Someone will hit this in a hurry: it holds the robot's red emergency stop, facing forward on the roof of the control box.

The button is a standard 22 mm type for a 22.3 mm hole. Its head and body are 30 mm across, and the nut behind the panel 29 mm; the contacts there are 30 mm high and 38 mm wide. Its thread is 13 mm long and the nut takes 6 of that.

The roof is 2 mm sheet with two M4 nuts pressed in, 44 mm apart, on a line 16 mm in front of the button's mounting face and centred under it. Count on a blow of 100 N straight back. There is 70 mm of free height above the roof. The laptop stands about 90 mm in front of the button's head, from 10 mm above the roof upward, and reaches 7 mm to the right of the button's centre. Five a year, indoors.

An angle with one bend does the job: a foot on the roof and an upright for the button. It is 3 mm 5052-H32, cut by laser, 60 mm wide, and powder coated yellow. ISO 13850 asks for that colour behind a red emergency stop; on black the button would stand out too, but miss the standard. With the nut, 3 mm uses 9 of the thread's 13 mm.

The button's centre is 25 mm above the roof, which leaves 7 mm between its head and the foot, and 10 mm between the contacts and the roof. The upright ends at 42 mm, with its upper corners cut off at 18 mm.

A 100 N blow bends the upright where the bend begins, 18 mm below the button: 1.8 N m on 60 x 3² / 6 = 90 mm³, or 20 MPa. The foot points the way the button faces, so the blow lifts its free edge. The screws, 12 mm ahead of the bend, hold it with about 105 N each. They stand 22 mm from the middle, where a key passes beside the head.

The brief has the button face forward, but there it can't be struck from the front: the laptop covers 22 of its head's 30 mm. Moving it to the right isn't enough. The roof has room for about 36 mm, which leaves the laptop 29 mm from the button's centre, and a palm needs about 45 mm.

So the bracket stands a quarter turn round and the button faces right, with its mounting face 40 mm to the right of the centre that the brief gives. The head reaches 39 mm from that face. It ends 11 mm outside the box's right side, and still 6 mm outside when pressed, so a palm meets the button before the box.

The control box's designer is asked to put the two roof nuts 12 mm in from the box's right side, 43 and 87 mm behind its front. Facing right departs from the brief, so the lead engineer must agree to it before the roof is drilled. The bracket's shape is the same either way; the model shows it by itself, with the button's side to the front.

The model, in CadQuery:

```python
"""Stop bracket, coated yellow. The button's side is drawn to the front; on the robot it faces right."""

import math
import cadquery as cq

TRIPOD = 6.35  # 1/4-20 UNC, to ISO 1222; the others are metric
CLEAR = {3: 3.4, 4: 4.5, 5: 5.5, TRIPOD: 7, 8: 9}
STOP_SHEET = 3
STOP_HIGH = 25
STOP_HOLE = 22.3
STOP_SCREWS = [(-22, -16), (22, -16)]


def bend_radius(thick):
    """Inside a bend: one thickness, and a quarter more from 3 mm."""
    return thick if thick < 3 else math.ceil(1.25 * thick)


inner = bend_radius(STOP_SHEET)
bend_z = STOP_SHEET + inner
top = STOP_HIGH + 17

bracket = (
    cq.Workplane("YZ")
    .moveTo(-25, 0)
    .lineTo(-inner, 0)
    .tangentArcPoint((STOP_SHEET, bend_z), relative=False)
    .lineTo(STOP_SHEET, top)
    .lineTo(0, top)
    .lineTo(0, bend_z)
    .tangentArcPoint((-inner, STOP_SHEET), relative=False)
    .lineTo(-25, STOP_SHEET)
    .close()
    .extrude(30, both=True)
    .edges("|Y")
    .edges(">Z")
    .chamfer(18)
)

button_hole = cq.Workplane("XZ").center(0, STOP_HIGH).circle(STOP_HOLE / 2).extrude(-STOP_SHEET)
screw_holes = cq.Workplane("XY").pushPoints(STOP_SCREWS).circle(CLEAR[4] / 2).extrude(STOP_SHEET)

result = bracket.cut(button_hole).cut(screw_holes)
```
